Under the root of each quadcopter arm, three motor wires turn up into a connector and need protection; four covers a year do it. Distances run along the arm from the motor's axis. The arm's underside is flat, about 24 mm wide at 50 mm, 28 mm from 71 to 83, and narrows to 14 at its end at 90. The wires, 1.5 mm thick, lie in a groove 5.6 mm wide and 1.6 deep, then bend up through a slot of 3.6 x 10 mm centred at 76.5, long side across; in the bend they hang 2.75 mm below the arm. Screw heads 5.7 mm across bear on the arm at 78 mm, 10 mm to each side, and at 85.5 on the centre line; they must stay reachable from below. A tilting box passes close to the arm's long edge, so nothing may stand out beyond it.

What hangs lowest sets the thickness: a pocket 2.9 mm deep clears the wires' 2.75 mm bend, and a 0.8 mm skin closes it, so the cover is 3.7 mm thick. The pocket is 10 mm wide and ends with the arm's slot.

The cover starts at 50 mm with a 1 mm edge and ramps up to full thickness over 12 mm. Its sides stand 0.5 mm inside the root's full width and have 2.5 mm bevels, which keeps them away from the passing box.

The screws clamp metal, not plastic. Openings 6.2 mm wide let their heads bear on the arm, and the heads in turn locate the cover; the two outer openings run out through the sides. As no screw holds the cover, thin double-sided tape on its flat face sticks it to the arm.

It carries no load, so printed PETG does. The flat face that meets the arm lies on the printer's bed.

CAD program (CadQuery, mm):

```python
"""Root cover."""

import cadquery as cq

SIDES = (-1, 1)
M3_HEAD_ROOM = 6.2
ARM_HALF = [(-19.5, 8, 9), (-8, 15.5, 12), (10, 15.5, 12), (24, 10, 20), (71, 14, 20), (83, 14, 4), (90, 7, 3)]  # x, y, corner radius
ROOT_OUTER, ROOT_SPREAD, ROOT_INNER = 78, 10, 85.5  # the two outer screws' place along the arm and to each side, and the place of the one on the centre line
PLUG_AT, PLUG_SLOT = 76.5, (3.6, 10)  # passes the wires; the plug stands on its rim
COVER_T, COVER_START, COVER_RAMP, COVER_SKIN = 3.7, 50, 12, 0.8
COVER_INSET, COVER_BEVEL = 0.5, 2.5  # its sides stand back for the tilted box to pass
HALF_W = 22


def arm_outline():
    corners = ARM_HALF + [(x, -y, r) for x, y, r in reversed(ARM_HALF)]
    points = [(x, y) for x, y, _ in reversed(corners)]
    outline = cq.Sketch().polygon(points + points[:1])
    for x, y, r in corners:
        outline = outline.reset().vertices(cq.selectors.NearestToPointSelector((x, y, 0))).fillet(r)
    return outline.reset()


end, half = ARM_HALF[-1][0], ARM_HALF[-2][1] - COVER_INSET

profile = (
    cq.Workplane("XZ")
    .polyline([(COVER_START, 0), (COVER_START, -1), (COVER_START + COVER_RAMP, -COVER_T), (end, -COVER_T), (end, 0)])
    .close()
    .extrude(HALF_W, both=True)
)
section = (
    cq.Workplane("YZ")
    .polyline([
        (-half, 0),
        (-half, COVER_BEVEL - COVER_T),
        (COVER_BEVEL - half, -COVER_T),
        (half - COVER_BEVEL, -COVER_T),
        (half, COVER_BEVEL - COVER_T),
        (half, 0),
    ])
    .close()
    .extrude(end)
)

# the screws' heads bear on the arm, and locate the cover
heads = (
    cq.Workplane("XY")
    .pushPoints([(ROOT_INNER, 0)])
    .circle(M3_HEAD_ROOM / 2)
    .extrude(-COVER_T)
    .pushPoints([(ROOT_OUTER, side * half) for side in SIDES])
    .slot2D(2 * (half - ROOT_SPREAD) + M3_HEAD_ROOM, M3_HEAD_ROOM, 90)
    .extrude(-COVER_T)
)

# room for the wires to turn up into the plug
wire_room = (
    cq.Workplane("XY", origin=(COVER_START + COVER_RAMP, 0, COVER_SKIN - COVER_T))
    .box(
        PLUG_AT + PLUG_SLOT[0] / 2 - COVER_START - COVER_RAMP,
        PLUG_SLOT[1],
        COVER_T - COVER_SKIN,
        centered=(False, True, False),
    )
    .edges("|Z")
    .fillet(1)
)

cover = (
    cq.Workplane("XY")
    .placeSketch(arm_outline())
    .extrude(-COVER_T)
    .intersect(profile)
    .intersect(section)
    .cut(heads)
    .cut(wire_room)
)

result = cover
```
